A pair of these links joins the knee of a circuit breaker's toggle to the crossbar that moves its contacts, so 120,000 are needed a year. Measured from the knee pin's axis, the crossbar's 4 mm pin lies 21.87 mm away and turns in the link, while the knee pin ends in a 3 mm tenon that must turn with it. Each link sees about 250 N, pushing or pulling, when a short circuit forces the contacts back. Sideways there is 2.4 mm between the knee pin's shoulder and a moving lever, and the tenon's 0.6 mm head has to fit in that space too.

The side room decides the thickness. A 1.5 mm link and the 0.6 mm head take 2.1 of the 2.4 mm, leaving 0.3 mm to the lever.

The outline is a plain slot shape, 7.6 mm wide, with a hole at each end. One is 3 mm, for the tenon that is riveted in it. The other is 4.1 mm, giving the crossbar's pin 0.1 mm of play.

The weakest section, beside the larger hole, is (7.6 - 4.1) x 1.5 = 5.25 mm². At 250 N it sees 48 MPa, which mild steel DC01 carries easily. The metal beside that hole is 1.75 mm wide, more than the sheet's thickness, so it pierces cleanly. The link is pierced and blanked in a two-station die, then zinc plated.

The part in OpenSCAD (millimetres):

```openscad
// Lower link.

$fn = 96;

ARM_PIN = [9, 26];
KNEE = [5, 47.5];
PIN_D = 4;
TENON_D = 3;
PLAY = 0.1;
SHEET_T = 1.5;
LINK_W = 7.6;

eps = 0.01;

length = norm(KNEE - ARM_PIN);

module plate(t) {
    linear_extrude(t)
        hull() {
            circle(d = LINK_W);
            translate([length, 0]) circle(d = LINK_W);
        }
}

module hole(d, t) {
    translate([0, 0, -eps]) cylinder(d = d, h = t + 2 * eps);
}

difference() {
    plate(SHEET_T);
    hole(TENON_D, SHEET_T);
    translate([length, 0, 0]) hole(PIN_D + PLAY, SHEET_T);
}
```
